The battery of a 42 g indoor drone hangs crosswise under its circuit board, in this part. The datum is the plane of four post ends, centred on the craft; x is forward.

- Posts: 2.8 mm across, at x ±14.6 and at y ±21 mm, with 1.1 mm pilots 5 mm deep for 1.4 x 5 mm thread-forming screws, head 2.5 mm. Rubber grommets, 5.2 mm across, sit on the posts and must not slip off.
- Cell: 17 x 53 x 7 mm, 13 g, long side along y. Cells up to 18 mm wide must also fit.
- The cell slides in and out by hand and stays put in 2 g manoeuvres, about 0.3 N.
- Two silicone bands, 2.5 x 0.5 mm, go round this part and the cell at y ±11.6 mm. They are stretched on before the part is screwed to the posts.
- Propellers of 40 mm turn at x ±30, y ±23 mm, down to 0.4 mm below the datum.
- The craft lands on this part, on hard floors.
- 100,000 a year; every gram shortens the flight.

Landing on it and sliding cells through it both suit polypropylene, which is light, tough and slippery. It is injection moulded with 0.8 mm walls, which thin to 0.4 mm at the bridge's mouths.

Flat wings lie over the cell and a bridge passes under it. The bridge is 18.4 mm wide inside at the top and 18.2 mm at the floor, so an 18 mm cell passes with about 0.2 mm to spare, which moulded trays must confirm. Both mouths flare to lead it in. Four ramped ribs on the floor stand 0.35 mm into the cell's space. The floor springs down and presses the cell up against the wings, and the two bands hold it there as well, so no latch is needed.

Four 4.6 mm bosses rise to the posts. They are wider than the posts, so they also keep the grommets on. Screw heads sink into 1.6 mm deep recesses and stay 0.8 mm clear of the cell's face. The screws reach 4.3 mm into the posts.

Gussets brace the fore and aft ears against the bridge. Slots in wings and floor save mass.

The mouths' flare leaves each wing joined to the bridge by two necks of only 0.35 x 0.8 mm. At polypropylene's 30 MPa the two alone bear 2.2 N mm, so about 0.14 N at the wing's tip, 16 mm out, would bend them for good until its screw is in, and fitting the bands can do that. So each neck has a rib 0.8 mm wide and 2 mm high from the wing's underside, at x ±9.65 to ±10.45 and y ±5 to ±14 mm, which raises this to 2 N. Only 0.35 mm of the rib's width lies under the wing, so it needs that length to hold. The bands pass over the ribs and stretch by 0.8 mm more; their designer is asked to draw them round the ribs, whose lower edges stand 1 mm outside the straight run from wing to cell. The four ribs add 0.04 g.

CAD program (FreeCAD, mm):

```python
"""Battery tray. Here z = 0 is the bridge's underside; the brief's datum, the plane of the post ends, lies at z = 10.8."""

import math
import FreeCAD as App
import Part
from FreeCAD import Vector

POST_X, POST_Y = 14.6, 21
POSTS = [(POST_X, 0), (-POST_X, 0), (0, POST_Y), (0, -POST_Y)]
WALL = 0.8
DRAFT = 0.75
POST_Z = 10.8
WING_Z, TRAY_IN, BRIDGE_W, BRIDGE_FLARE, BRIDGE_R = 8.5, 18.4, 14, 4, 1  # takes cells up to 18 wide
MOUTH_L, MOUTH_W = 2.3, 0.45  # the lead-in at both ends of the bridge
GRIP_X, GRIP_Y, GRIP_L, CELL_GRIP = 2.6, 4.6, 4.6, 0.35  # four ramped ribs: the bridge's floor springs by so much, and presses the cell to the wings
WING_FROM, WING_KNEE, WING_TO, WING_TIP, WING_R = 7.9, 15, 24, 15.6, 3.5
WING_SLOT_X, WING_SLOT_Y, WING_SLOT, BRIDGE_SLOT = 3.2, 15.2, (2.4, 8.6), (9.4, 4.2)
TRAY_EAR_R, EAR_SLOPE, BOSS_D, BOSS_HOLE, BOSS_SINK, BOSS_SINK_D, GUSSET_Y = 3, 0.85, 4.6, 1.6, 1.6, 3, 3.4
NECK_X, NECK_Y, NECK_L, NECK_H = 10.05, 9.5, 9, 2  # ribs under the four necks between wings and bridge: their middle, length and height
CELL = (17, 53, 7)  # 1S 450 mAh stick cell


def tan(angle):
    return math.tan(math.radians(angle))


def bridge_half(z):
    """Half the width of the tray's bridge at that height."""
    return BRIDGE_W / 2 + z * tan(BRIDGE_FLARE)


def rectangle(width, length, x, y, z):
    """Corners of a level rectangle around (x, y)."""
    return [Vector(x + i * width / 2, y + j * length / 2, z) for i, j in ((-1, -1), (1, -1), (1, 1), (-1, 1))]


def directions(points, i):
    """Unit vectors from a polygon's corner to its two neighbours."""
    p = points[i]
    return (points[i - 1] - p).normalize(), (points[(i + 1) % len(points)] - p).normalize()


def rounded(points, radii):
    """Face of a polygon, with a radius for each corner (0 leaves it sharp)."""
    corners = []
    for i, (p, r) in enumerate(zip(points, radii)):
        a, b = directions(points, i)
        half = a.getAngle(b) / 2
        setback = r / math.tan(half)
        middle = p + (a + b).normalize() * (r / math.sin(half) - r)
        corners.append((p + a * setback, middle, p + b * setback))
    edges = []
    for i, (start, middle, end) in enumerate(corners):
        edges.append(Part.makeLine(corners[i - 1][2], start))
        if radii[i]:
            edges.append(Part.Arc(start, middle, end).toShape())
    return Part.Face(Part.Wire(edges))


def prism(points, direction):
    return Part.Face(Part.makePolygon(points + points[:1])).extrude(direction)


def drafted(points, depth):
    """Solid from a level convex polygon downwards, narrowing by the draft."""
    inset = depth * tan(DRAFT)
    low = []
    for i, p in enumerate(points):
        a, b = directions(points, i)
        low.append(p + (a + b) * (inset / math.sin(a.getAngle(b))) - Vector(0, 0, depth))
    return Part.makeLoft([Part.makePolygon(points + points[:1]), Part.makePolygon(low + low[:1])], True, True)


top, out = WING_Z + WALL, TRAY_IN / 2 + WALL
side = lambda z: out - (top - z) * tan(DRAFT)
reach = POST_X + TRAY_EAR_R * math.hypot(1, 1 / EAR_SLOPE)
up = Vector(0, 0, WALL)
quadrants = [(1, 1), (-1, 1), (-1, -1), (1, -1)]

wings = rounded([Vector(x, y, WING_Z) for x, y in (
    (out, -WING_KNEE), (out, WING_KNEE), (WING_TIP / 2, WING_TO), (-WING_TIP / 2, WING_TO), (-out, WING_KNEE), (-out, -WING_KNEE),
    (-WING_TIP / 2, -WING_TO), (WING_TIP / 2, -WING_TO))], [WING_R] * 8).extrude(up)
ears = rounded([Vector(x, y, WING_Z) for x, y in (
    (reach, 0), (0, EAR_SLOPE * reach), (-reach, 0), (0, -EAR_SLOPE * reach))], [TRAY_EAR_R, 0, TRAY_EAR_R, 0]).extrude(up)

# the cell slides through it
bridge = rounded([Vector(x, -WING_FROM, z) for x, z in (
    (-side(0), 0), (side(0), 0), (out, top), (out - WALL, top), (side(WALL) - WALL, WALL), (WALL - side(WALL), WALL),
    (WALL - out, top), (-out, top))],
    [BRIDGE_R, BRIDGE_R, 0, 0, 0, 0, 0, 0]).extrude(Vector(0, 2 * WING_FROM, 0))
flare = prism([Vector(-out - 1, y, z) for y, z in (
    (-bridge_half(0), 0), (bridge_half(0), 0), (bridge_half(top), top), (-bridge_half(top), top))], Vector(2 * (out + 1), 0, 0))
tray = bridge.common(flare)
tray = tray.cut(rounded(rectangle(*BRIDGE_SLOT, 0, 0, 0), [1.2] * 4).extrude(up))

plate = wings.fuse(ears).removeSplitter()
plate = plate.cut(Part.makeBox(TRAY_IN, 2 * WING_FROM, WALL, Vector(-TRAY_IN / 2, -WING_FROM, WING_Z)))
for i, j in quadrants:
    plate = plate.cut(rounded(rectangle(*WING_SLOT, i * WING_SLOT_X, j * WING_SLOT_Y, WING_Z), [0.8] * 4).extrude(up))
tray = tray.fuse(plate).removeSplitter()

# the two mouths
mouth = drafted([Vector(x, y, top) for x, y in (
    (TRAY_IN / 2 - 0.05, WING_FROM - MOUTH_L), (TRAY_IN / 2 + MOUTH_W, WING_FROM),
    (-TRAY_IN / 2 - MOUTH_W, WING_FROM), (0.05 - TRAY_IN / 2, WING_FROM - MOUTH_L))], top - 1.5 * WALL)
tray = tray.cut(mouth).cut(mouth.mirror(Vector(0, 0, 0), Vector(0, 1, 0)))

added = []
grip_h = WING_Z - CELL[2] + CELL_GRIP - WALL
grip_top = GRIP_L / 2 - grip_h / tan(28)
for i, j in quadrants:
    added.append(prism([Vector(i * GRIP_X - WALL / 2, j * GRIP_Y + y, WALL + z) for y, z in (
        (-GRIP_L / 2, 0), (GRIP_L / 2, 0), (grip_top, grip_h), (-grip_top, grip_h))], Vector(WALL, 0, 0)))

# ribs under the necks, outside the mouths' flare
for i, j in quadrants:
    added.append(drafted(rectangle(WALL, NECK_L, i * NECK_X, j * NECK_Y, WING_Z), NECK_H))

# gussets under the ears
slope = prism([Vector(x, -WING_FROM, z) for x, z in (
    (-out - 3.6, WING_Z), (0.3 - out, 1.5), (out - 0.3, 1.5), (out + 3.6, WING_Z))], Vector(0, 2 * WING_FROM, 0))
for i, j in quadrants:
    gusset = drafted(rectangle(4, WALL + 0.1, i * (out + 1.7), j * GUSSET_Y, WING_Z), 7)
    added.append(gusset.common(slope))

for x, y in POSTS:
    added.append(Part.makeCylinder(BOSS_D / 2, POST_Z - top, Vector(x, y, top)))
tray = tray.multiFuse(added).removeSplitter()

for x, y in POSTS:
    tray = tray.cut(Part.makeCylinder(BOSS_SINK_D / 2, BOSS_SINK, Vector(x, y, WING_Z)))
    tray = tray.cut(Part.makeCylinder(BOSS_HOLE / 2, 3, Vector(x, y, WING_Z)))

result = tray.removeSplitter()
Part.show(result)
```
